In the nose of a servo motor, this piece clamps the outer ring of a 6202 bearing (15 × 35 × 11 mm) against a shoulder and takes up to 114 N pushing forward. Stations count rearward from the mounting face: the bearing's front face is at 1, and it stands out of a recess 47.6 mm across whose floor is at 3.2, with three M2.5 threads on a 21 mm radius, one at the top. The 15 mm shaft runs through at up to 5000 rpm with a circlip on it from 0 to 1, whose lugs sweep a radius of 10.8 mm. A pulley's face may come up to -2.6. The front is in view and open to workshop air; 60,000 are needed a year.

Clamping comes first: the back stops at 2.9, 0.3 mm off the recess floor, so the screws always press on the bearing and never on the bracket. Each of the three screws then carries 38 N of thrust.

A seat of 35.06 mm centres the piece on the outer ring, while its 47.2 mm rim stays 0.2 mm clear of the recess. That keeps the 15.6 mm hole true to the shaft, with 0.3 mm all round.

The circlip needs room, so the middle is hollow and rises into a crown 37 mm across and 1.5 mm thick. Its face at -2.2 leaves 0.4 mm to the pulley. The screw heads would touch the crown's foot, so round spots of 5.2 mm are sunk into it.

This dished shape suits die casting in A380, with drafted sides. Only the bearing seat, the back and the shaft hole are turned, and the screw holes drilled.

CAD program (FreeCAD, mm):

```python
"""Bearing retainer."""

import math
import FreeCAD as App
import Part
from FreeCAD import Vector

FLANGE = 60
PILOT_Z = -3
LEAD_IN = 0.3
STOCK = 0.4  # on machined faces
CORE_DRAFT = 3.5
SHORT_DRAFT = 6  # on faces a few millimetres deep
CAST_R = 0.8
THREADS = {2: (0.4, 1.6, 2.4), 2.5: (0.45, 2.05, 2.9), 3: (0.5, 2.5, 3.4)}
FRONT_BEARING_Z = 1
SHOULDER_D = 31
RETAINER_SCREW_R = 21
RETAINER_D = 47.2
RETAINER_Z = -0.2
RETAINER_BACK_Z = 2.9  # stays off the recess floor, so that the screws clamp even the narrowest bearing
RETAINER_SPOT_D = 5.2  # clears the crown's fillet from under the screws' heads
RETAINER_SEAT_D = 35.06  # centres on the outer ring
CROWN_D = 37
CROWN_Z = -2.2
CROWN_R = 1.2
CROWN_T = 1.5
RETAINER_HOLE = 15.6

ORIGIN = Vector(0, 0, 0)
AXIS = Vector(0, 0, 1)


def polar(radius, angle):
    return radius * math.cos(math.radians(angle)), radius * math.sin(math.radians(angle))


def slope(angle):
    return math.tan(math.radians(angle))


RETAINER_SCREWS = [polar(RETAINER_SCREW_R, 90 + 120 * k) for k in range(3)]


def section(*points):
    """Half the section of a round feature, from corners (diameter, z) or (diameter, z, corner radius)."""
    # drawn through the first screw, so that the seams of the crown's side fall in its spot
    corners = [Vector(0, d / 2, z) for d, z, *_ in points]
    bends = []
    for i, (corner, point) in enumerate(zip(corners, points)):
        if len(point) == 2:
            bends.append([corner])
            continue
        radius = point[2]
        before = (corners[i - 1] - corner).normalize()
        after = (corners[(i + 1) % len(corners)] - corner).normalize()
        half = before.getAngle(after) / 2
        reach = radius / math.tan(half)
        middle = corner + (before + after).normalize() * (radius / math.sin(half) - radius)
        bends.append([corner + before * reach, middle, corner + after * reach])
    edges = []
    for i, bend in enumerate(bends):
        edges.append(Part.LineSegment(bends[i - 1][-1], bend[0]).toShape())
        if len(bend) == 3:
            edges.append(Part.Arc(*bend).toShape())
    return Part.Face(Part.Wire(edges))


def bearing_retainer_casting():
    back, seat, inside = RETAINER_BACK_Z + STOCK, FRONT_BEARING_Z + STOCK, CROWN_Z + CROWN_T
    lean = 2 * slope(SHORT_DRAFT)
    casting = section((RETAINER_HOLE - 3 * STOCK, CROWN_Z), (CROWN_D - lean * (RETAINER_Z - CROWN_Z), CROWN_Z, CROWN_R), (CROWN_D, RETAINER_Z, CAST_R),
                      (RETAINER_D - lean * (back - RETAINER_Z), RETAINER_Z), (RETAINER_D, back), (RETAINER_SEAT_D - 2 * STOCK, back),
                      (RETAINER_SEAT_D - 3 * STOCK, seat), (SHOULDER_D, seat), (SHOULDER_D - 2 * STOCK, inside, CAST_R),
                      (RETAINER_HOLE - 2 * STOCK, inside)).revolve(ORIGIN, AXIS, 360)
    depth = RETAINER_Z - CROWN_Z
    x, y = RETAINER_SCREWS[0]
    spot = Part.makeCone(RETAINER_SPOT_D / 2, RETAINER_SPOT_D / 2 + depth * slope(CORE_DRAFT), depth,
                         Vector(x, y, RETAINER_Z), Vector(0, 0, -1))
    spots = [spot.rotated(ORIGIN, AXIS, 120 * k) for k in range(3)]
    return casting.cut(spots).removeSplitter()


RETAINER_SEAT = [(RETAINER_SEAT_D + 2 * LEAD_IN, RETAINER_BACK_Z), (RETAINER_SEAT_D, RETAINER_BACK_Z - LEAD_IN),
                 (RETAINER_SEAT_D, FRONT_BEARING_Z), (RETAINER_HOLE, FRONT_BEARING_Z), (RETAINER_HOLE, PILOT_Z)]

retainer = bearing_retainer_casting()
retainer = retainer.common(section((FLANGE, PILOT_Z), (FLANGE, RETAINER_BACK_Z), *RETAINER_SEAT).revolve(ORIGIN, AXIS, 360))
holes = [Part.makeCylinder(THREADS[2.5][2] / 2, RETAINER_BACK_Z + STOCK - PILOT_Z, Vector(x, y, PILOT_Z))
         for x, y in RETAINER_SCREWS]
retainer = retainer.cut(holes).removeSplitter()

result = retainer
Part.show(result)
```
